A bought paddle switch sits behind a sloping sheet-metal panel and shows through it. The panel's opening is 26 x 32 mm, but the switch's front is only 24 x 30 mm and stands 3 mm proud, so a gap is left all round that lets in sanding dust and looks unfinished. Design a piece that closes it.

Measured from the switch's centre, two M4 screws pass through the panel 22 mm above and below, into threads in the switch's own flange, which is 28 x 54 mm and lies against the panel's back. They clamp the switch to the panel and can hold this piece as well. The panel is 91 mm wide there, and a dial plate begins 39 mm below the centre.

Hands brush over it each time the machine is started or stopped. One per machine, 1,500 a year.

A flat plate under the two existing screws covers most of the gap without further fasteners. Its opening is 24.6 x 30.6 mm, which leaves 0.3 mm round the switch where the panel leaves 1 mm. Fine dust still passes 0.3 mm; what keeps it from going behind the panel is the switch's flange, which overlaps the panel's opening by 1 mm at the sides and 11 mm above and below.

The plate is 48 x 56 mm. That overlaps the panel's opening by 11 mm at the sides, gives the screw heads metal all round, and ends 11 mm above the dial plate.

The sheet is 1.21 mm DC01 steel. It lies flat under two screws and carries nothing, and it is thinner than the 3 mm by which the switch stands out, so the paddle stays free.

Because hands brush over it, the outer corners are rounded to 1.5 mm and the laser-cut edges are tumbled before painting.

The model, in CadQuery:

```python
"""Switch cover."""

import cadquery as cq

THIN = 1.21
SWITCH_SCREW = 22

cover = cq.Workplane("XY").rect(48, 56).extrude(THIN).edges("|Z").fillet(1.5)
opening = cq.Workplane("XY").rect(24.6, 30.6).extrude(THIN).edges("|Z").fillet(0.6)
screw_holes = (
    cq.Workplane("XY")
    .pushPoints([(0, SWITCH_SCREW), (0, -SWITCH_SCREW)])
    .circle(4.5 / 2)
    .extrude(THIN)
)

result = cover.cut(opening).cut(screw_holes)
```
